The air inlet of an orchard sprayer is a rolled steel drum, 582 mm outside and 578 inside, and this piece finishes its open end and carries the wire guard. The guard has six lugs, 18 mm across, evenly spaced on a 602 mm circle about the drum's axis, each with a hole for an M5 bolt whose nut has an 11.8 mm flange and sits behind, outside the drum. Fan blades turn inside within 4 mm of the wall, a person may lean on one lug with 100 N, and 300 are wanted a year for outdoor use.

With blades so close to the wall, the drum's mouth has to stay round. A flat ring welded to its end does that and gives the guard a seat as well.

I cut it from 2 mm S235 sheet. The inside is 578 mm, flush with the drum, so no edge stands in the air stream. The outside is 622 mm, which carries the whole of each lug with 1 mm to spare.

The six 5.5 mm holes lie 10 mm outside the drum's wall, so a nut's flange clears the wall by 4 mm. A 100 N push on one lug bends the ring with 1 N m; over the lug's 18 mm width that gives 83 MPa. It is one laser cut without bends, then painted with the welded fan housing.

The part in CadQuery (millimetres):

```python
"""Drum rim."""

import cadquery as cq

M5 = 5.5
FAN_T = 2
DRUM_D = 582
RIM_D = 622
GUARD_PCD, GUARD_BOLTS = 602, 6


rim = (
    cq.Workplane("XY")
    .circle(RIM_D / 2)
    .circle(DRUM_D / 2 - FAN_T)
    .polarArray(GUARD_PCD / 2, 0, 360, GUARD_BOLTS)
    .circle(M5 / 2)
    .extrude(FAN_T)
)

result = rim
```
